A sheet-metal cover plate must be pulled against the tiles by hand and stay there. Your piece is its threaded centre, fixed to the plate so that both turn together.

With the tile face as zero, the plate's outer face is at 16.5 mm. The sheet is 0.76 mm thick and has a 34 mm hole. The piece runs on a male G3/4 pipe thread through the middle. A shoulder on that pipe, which reaches up to 21 mm from the thread's axis, can come as far out as 15.5 mm, with a 3.15 mm run-out groove in front of it, and a nut on the same thread can come as close as 22.9 mm.

A white ring surrounds the piece. Its bore is 38 mm and its inner edge stands 21 mm from the tiles; the two should look like one surface. The place is damp and gets wiped with cleaners. Quantity: 40,000 a year.

It is a round threaded boss, so it is turned from CW617N bar and brazed to the plate, then finished with it.

A spigot 33.86 mm across and 0.7 mm long centres it in the 34 mm hole and leaves 0.07 mm a side for braze. The 37.5 mm body overlaps the sheet by 1.75 mm all round, which gives the braze a flat land, and clears the white ring by 0.25 mm.

The side is 4.5 mm high, so its edge comes level with the ring at 21 mm. From there the face domes to 6 mm, or 22.5 mm from the tiles, 0.4 mm short of the nut at its closest. A 1 mm spigot would put the back at 15.5 mm, just where the pipe's shoulder can come, with no clearance, and a small error could hold the plate off the tiles. At 0.7 mm the spigot puts the back at 15.8 mm. The sheet's own back, at 15.74 mm, is then nearest to the shoulder, 0.24 mm clear.

The thread runs the full length, 6.7 mm, or 3.7 turns. At least two engage beyond the pipe's run-out groove (22.5 - 15.5 - 3.15 = 3.85 mm), enough for a hand-tightened plate.

The part in CadQuery (millimetres):

```python
"""Flange hub. z = 0 is the plate's outer face, 16.5 mm from the tiles; +z points away from them."""

import cadquery as cq

G34 = (26.441, 1.814)  # G3/4, ISO 228: union nut and flange hub
BRAZE_GAP = 0.14
FLANGE_HOLE = 34
BOSS_D, BOSS_H, BOSS_EDGE, BOSS_SPIGOT = 37.5, 6, 4.5, 0.7  # the spigot ends inside the sheet's hole, clear of the pipe's shoulder

r = BOSS_D / 2
boss = (
    cq.Workplane("XZ")
    .moveTo(0, 0)
    .lineTo(r, 0)
    .lineTo(r, BOSS_EDGE)
    .radiusArc((r - 4, BOSS_H), -10)
    .lineTo(0, BOSS_H)
    .close()
    .revolve(360, (0, 0), (0, 1))
)
spigot = cq.Workplane("XY").circle((FLANGE_HOLE - BRAZE_GAP) / 2).extrude(-BOSS_SPIGOT)
hub = boss.union(spigot).faces(">Z").workplane(origin=(0, 0, 0)).hole(G34[0])

result = hub
```
